- Ties the front and rear frames of a sideboard's base together, and is where the cabinet is held to that base.
- The frames' long rails are solid walnut, 42 mm high and 24 mm thick, with 371 mm between their inner faces.
- The cabinet's bottom lies on top. It has M6 threaded inserts, 13 mm long and flush with its underside, 140 mm either side of the cross rail's middle.
- Load: a 300 N shove from the front with the feet caught, which puts about 7 Nm into each end.
- Nothing may hang below the long rails, as a cleaning robot passes underneath.
- Hidden from the front; indoors.
- 900 a year, three to a cabinet.

I make it as high as the long rails, 42 mm, so the two dowels in each end can stand 22 mm apart. Then 7 Nm becomes 7 / 0.022 = about 320 N on each dowel, which is little for a glued 8 mm one. The end holes are 25 mm deep, bored in a jig.

It is solid walnut like the rest of the base, 30 mm thick and 371 long. Two 7 mm holes take M6 bolts up into the bottom. Each starts in a seat 19 mm across and 10 deep, which hides head and washer and leaves 5.5 mm of wood on either side. Above the seat 32 mm remains, so an M6 x 45 bolt with its washer reaches about 11 mm into the insert and stops short of its end.

Sawing and stock drills make all of it.

CAD program (CadQuery, mm):

```python
"""Cross rail."""

import cadquery as cq

DOWEL_D = 8
HOLE_ROOM = 1
RAIL_H = 42
FRAME_Y = (-205, 190)  # middle of each frame's thickness: the front one stands well forward, against tipping
RAIL_T = 24
CROSS_T = 30
BASE_DOWEL_L, BASE_DOWEL_IN, BASE_DOWEL_PITCH = 40, 16, 22
BOLT_Y, BOLT_HOLE, BOLT_SEAT_D, BOLT_SEAT = (-140, 140), 7, 19, 10
SPAN = FRAME_Y[1] - FRAME_Y[0]
CROSS_L = SPAN - RAIL_T
BASE_DOWEL_Z = [(s * BASE_DOWEL_PITCH - RAIL_H) / 2 for s in (-1, 1)]

# the rail lies under its top face, z = 0
rail = cq.Workplane("XY", origin=(0, 0, -RAIL_H)).box(CROSS_T, CROSS_L, RAIL_H, centered=(True, True, False))

for end in ("<Y", ">Y"):
    rail = (
        rail.faces(end)
        .workplane(origin=(0, 0, 0))
        .pushPoints([(0, z) for z in BASE_DOWEL_Z])
        .hole(DOWEL_D, BASE_DOWEL_L - BASE_DOWEL_IN + HOLE_ROOM)
    )

rail = (
    rail.faces("<Z")
    .workplane(origin=(0, 0, 0))
    .pushPoints([(0, y) for y in BOLT_Y])
    .cboreHole(BOLT_HOLE, BOLT_SEAT_D, BOLT_SEAT)
)

result = rail
```
